The lower front of our robotic mower's shell needs a separate piece that meets obstacles first. The mower can push it against a wall with 150 N, at any point of its face, many times a day.

Datum: ground under the rear axle, y rearward, z up. At z 47 the shell's outer face runs through (0, −545), (±106, −535), (±205, −502), (±244, −443) and (±254, −382), and leans inward by 1.2° going up. The piece fills a notch in it. Its upper edge, after a 0.3 mm seam, is at z 89 out to x 103, 108 at x 122, 116 at x 224 and 88 at x 237. Its ends slope from y −408, z 88 to y −372, z 47.

Six shell bosses for 3.5 mm screws face down at (±52, −526, 88.5), (±168, −487, 110.5) and (±230, −428, 87.5). Cable clips go under four of the heads. Sun and rain; 40,000 a year.

Daily knocks call for a material that gives and springs back, so this is moulded in impact-grade PP. It must be a black, UV-stabilised grade, as plain PP turns brittle in the sun.

The wall is 3.4 mm thick and stands 1.2 mm proud of the shell's face, so the bumper touches first and the shell's edge is spared. It keeps the shell's 1.2° lean, which also serves as draft.

Six level tabs, 3 mm thick, reach in from the wall to the bosses. They widen toward the wall, which spreads a push over more of it. Their undersides are flat, so screw heads and cable clips seat squarely. The holes are 3.9 mm for the 3.5 mm screws, and all screws go in from below, out of sight.

As drawn, the tabs can't hold a low push. At the lower edge, 150 N works 40 mm below the two middle tabs and puts 150 × 40 / 2 = 3000 N mm on each. Beside its boss a tab is 16 mm wide and 3 mm thick, so that makes 3000 / 24 = 125 MPa, and this PP yields at about 25 MPa. Before the bumper is made, the shell must get ribs that back the wall down to z 52, 0.3 mm behind it and at most 50 mm apart across the front and cheeks, clear of tabs and leads. At the notch's edge they need to be 2.5 mm thick and 30 mm deep: a push 64 mm further down then makes 150 × 64 / 375 = 26 MPa, and the shell's ASA yields at about 45 MPa. Toward the foot they taper to 12 mm, to clear the casters. Just outside the middle tabs the leads now run only 11 mm behind the wall, in the ribs' way, so they need longer clips that carry them behind the ribs. The model shows only the bumper, and has neither the ribs nor the longer clips yet.

Each cheek has a panel sunk by 0.8 mm, which leaves 2.6 mm of wall there. The panels face forward, so each needs a slide in the mould.

The model, in build123d:

```python
"""Front bumper."""

from functools import cache
from math import atan2, cos, hypot, radians, tan
from build123d import *

SIDES = (1, -1)
WALL = 3.4
MID = (3.5, 2.8, 3.9, 7.4)
SKIRT_Z, SKIRT_DRAFT = 47, 1.2
SKIRT_PLAN = [(0, -545), (55, -542), (106, -535), (160, -521), (205, -502), (232, -478), (244, -443), (254, -382), (268, -290), (277, -190), (280, -90), (280, 5), (275, 66), (261, 108), (231, 140), (188, 157), (105, 166), (0, 169)]
BUMPER_TOP = [(103, 89, 6), (122, 108, 6), (224, 116, 5), (237, 90, 0)]  # (x, z, radius)
BUMPER_END = [(-408, 88), (-372, SKIRT_Z)]
BUMPER_PROUD = 1.2
BUMPER_PANEL, BUMPER_PANEL_DEEP = [(108, 59, 3), (216, 59, 3), (216, 105, 4), (129, 99, 5)], 0.8  # (x, z): the sunk panel in each cheek
FRONT_TABS = [(52, -526, 85.5), (168, -487, 107.5), (230, -428, 84.5)]  # screw seats (x, y, z)
TAB = 3


def join(*shapes):
    add(list(shapes), clean=False)


def cut(*shapes):
    add(list(shapes), mode=Mode.SUBTRACT, clean=False)


def keep(shape):
    add(shape, mode=Mode.INTERSECT, clean=False)


def both(half):
    """A closed outline from its +x half, which starts and ends on the centre line."""
    side = [p for p in half if p[0]]
    return side + [(-p[0], *p[1:]) for p in reversed(side)]


def outline(points, inset=0.0, z=0.0):
    """A closed wire through corners (x, y, radius), moved inward by inset."""
    corners = [Vector(p[0], p[1], z) for p in points]
    ways = [(b - a).normalized() for a, b in zip(corners, corners[1:] + corners[:1])]
    hand = 1 if sum(a.cross(b).Z for a, b in zip(corners, corners[1:] + corners[:1])) > 0 else -1
    bends = []
    for k, (corner, point) in enumerate(zip(corners, points)):
        u, v = ways[k - 1], ways[k]
        turn = atan2(u.cross(v).Z, u.dot(v))
        corner += Vector(0, 0, hand).cross(u + v).normalized() * (inset / cos(turn / 2))
        if len(point) > 2 and point[2]:
            r = max(point[2] - inset * (hand if turn > 0 else -hand), 0.3)
            reach = r * tan(abs(turn) / 2)
            bends.append((corner - u * reach, corner + (v - u).normalized() * (r / cos(turn / 2) - r), corner + v * reach))
        else:
            bends.append((corner,))
    edges = []
    for bend, after in zip(bends, bends[1:] + bends[:1]):
        edges += [Edge.make_three_point_arc(*bend)] if len(bend) == 3 else []
        edges += [Edge.make_line(bend[-1], after[0])]
    return Wire(edges)


def lean(height, draft):
    return abs(height) * tan(radians(draft))


def prism(points, z0, z1, inset=0.0, draft=0.0, on=Plane.XY):
    """The outline at z0, raised to z1; it narrows toward z1 by the draft."""
    foot = outline(points, inset, z0)
    if draft:
        solid = Solid.make_loft([foot, outline(points, inset + lean(z1 - z0, draft), z1)], ruled=True)
    else:
        solid = Solid.extrude(Face(foot), (0, 0, z1 - z0))
    return solid if on == Plane.XY else solid.moved(on.location)


def block(x0, x1, y0, y1, z0, z1):
    return Solid.make_box(abs(x1 - x0), abs(y1 - y0), abs(z1 - z0), Plane((min(x0, x1), min(y0, y1), min(z0, z1))))


def peg(x, y, z0, z1, d, draft=0.0, on=Plane.XY):
    """A round boss or core pin, d across at z0; it narrows toward z1 by the draft."""
    base = Plane((x, y, z0), x_dir=(1, 0, 0), z_dir=(0, 0, z1 - z0))
    solid = Solid.make_cone(d / 2, d / 2 - lean(z1 - z0, draft), abs(z1 - z0), base) if draft else Solid.make_cylinder(d / 2, abs(z1 - z0), base)
    return solid if on == Plane.XY else solid.moved(on.location)


def pairs(points):
    return [(s * p[0], *p[1:]) for p in points for s in (SIDES if p[0] else (1,))]


def other_side(shape):
    return shape.mirror(Plane.YZ)


def twice(*shapes):
    return [*shapes, *map(other_side, shapes)]


def on_edge(points, near):
    """The spot of an outline that is nearest to a point, with its x axis pointing out of the outline."""
    wire = outline(points)
    spot = wire.closest_points(Vertex(near[0], near[1], 0))[0]
    way = min(wire.edges(), key=lambda e: e.distance_to(spot)).tangent_at(spot)
    out = Vector(way.Y, -way.X, 0)
    return Plane(spot, x_dir=-out if Face(wire).is_inside(spot + out) else out, z_dir=(0, 0, 1)).location


def moved_in(points, insets, closed):
    """Points of an anticlockwise curve, each moved inward by its inset."""
    curve = Edge.make_spline([Vector(p[0], p[1]) for p in points], periodic=closed, parameters=steps(points, closed))
    ways = [curve.tangent_at(Vector(p[0], p[1])) for p in points]
    return [(p[0] - w.Y * d, p[1] + w.X * d) for p, w, d in zip(points, ways, insets)]


def steps(points, closed):
    run = [0.0]
    for a, b in zip(points, points[1:] + (points[:1] if closed else [])):
        run.append(run[-1] + hypot(b[0] - a[0], b[1] - a[1]))
    return run


@cache
def skirt(inset):
    plan = [*SKIRT_PLAN[:-1], SKIRT_PLAN[-1], *[(-x, y) for x, y in SKIRT_PLAN[-2:0:-1]]]
    wires = []
    for z in (SKIRT_Z - 20, 330):
        points = moved_in(plan, [inset + (z - SKIRT_Z) * tan(radians(SKIRT_DRAFT))] * len(plan), True)
        wires.append(Wire([Edge.make_spline([Vector(*p, z) for p in points], periodic=True, parameters=steps(plan, True))]))
    return Solid.make_loft(wires, ruled=True)


@cache
def skirt_y(x):
    """Where the front of the skirt lies at x."""
    line = Edge.make_spline([Vector(*p) for p in [(-a, b) for a, b in SKIRT_PLAN[3:0:-1]] + SKIRT_PLAN[:9]])
    return min((line.position_at(k / 600) for k in range(601)), key=lambda p: abs(p.X - x)).Y


def bumper_line(drop=0.0, rise=0.0, y0=0.0):
    """The stepped top edge of the front bumper as (x, z, radius); with rise, as it lies in the plane y0."""
    (x0, z0, _), (x1, z1, _), (x2, z2, _) = BUMPER_TOP[:3]
    points = [(x0 / 2, z0, 0)] * bool(rise) + BUMPER_TOP[:2] + [((x1 + x2) / 2, (z1 + z2) / 2, 0)] * bool(rise) + BUMPER_TOP[2:]
    return [(x, z - drop - rise * (skirt_y(x) - y0), r) for x, z, r in points]


def front_zone(outset):
    """Where the front bumper lies."""
    (y0, z0), (y1, z1) = BUMPER_END
    top = bumper_line(-outset)
    across = prism(both([*top[:-1], (top[-1][0] + outset, z0 + outset, 0), (290, z0 + outset, 0), (290, 10, 0)]), 350, 600, on=Plane.XZ)
    return across.cut(prism([(2 * y0 - y1 + outset, 2 * z0 - z1), (2 * y1 - y0 + outset, 2 * z1 - z0), (-300, 0), (-300, 200), (2 * y0 - y1 + outset, 200)], -300, 300, on=Plane.YZ)).solid()


def tabs(seats, high=TAB, outset=0.0):
    """Level screw tabs that reach from the seats out through a bumper's wall."""
    plan = [*SKIRT_PLAN, *[(-x, y) for x, y in SKIRT_PLAN[-2:0:-1]]]
    for x, y, z in pairs(seats):
        out = on_edge(plan, (x, y)).position - Vector(x, y, 0)
        yield prism([(-7, -6, 5), (40, -15), (40, 15), (-7, 6, 5)], 0, high, -outset, 1, Plane((x, y, z), x_dir=out, z_dir=(0, 0, 1)))


def bumper_panel(outset=0.0):
    return prism(BUMPER_PANEL, 470, 620, -outset, -1, on=Plane.XZ)


@cache
def make_front_bumper():
    with BuildPart() as part:
        join(skirt(-BUMPER_PROUD))
        keep(front_zone(0))
        cut(skirt(WALL - BUMPER_PROUD), block(-300, 300, -600, 0, 0, SKIRT_Z))
        cut(*twice(bumper_panel().cut(skirt(BUMPER_PANEL_DEEP - BUMPER_PROUD))))
        join(*[tab.intersect(skirt(0.3)).solid() for tab in tabs(FRONT_TABS)])
        cut(*[peg(x, y, z - 1, z + 4, MID[2]) for x, y, z in pairs(FRONT_TABS)])
    return part.part


result = make_front_bumper()
```
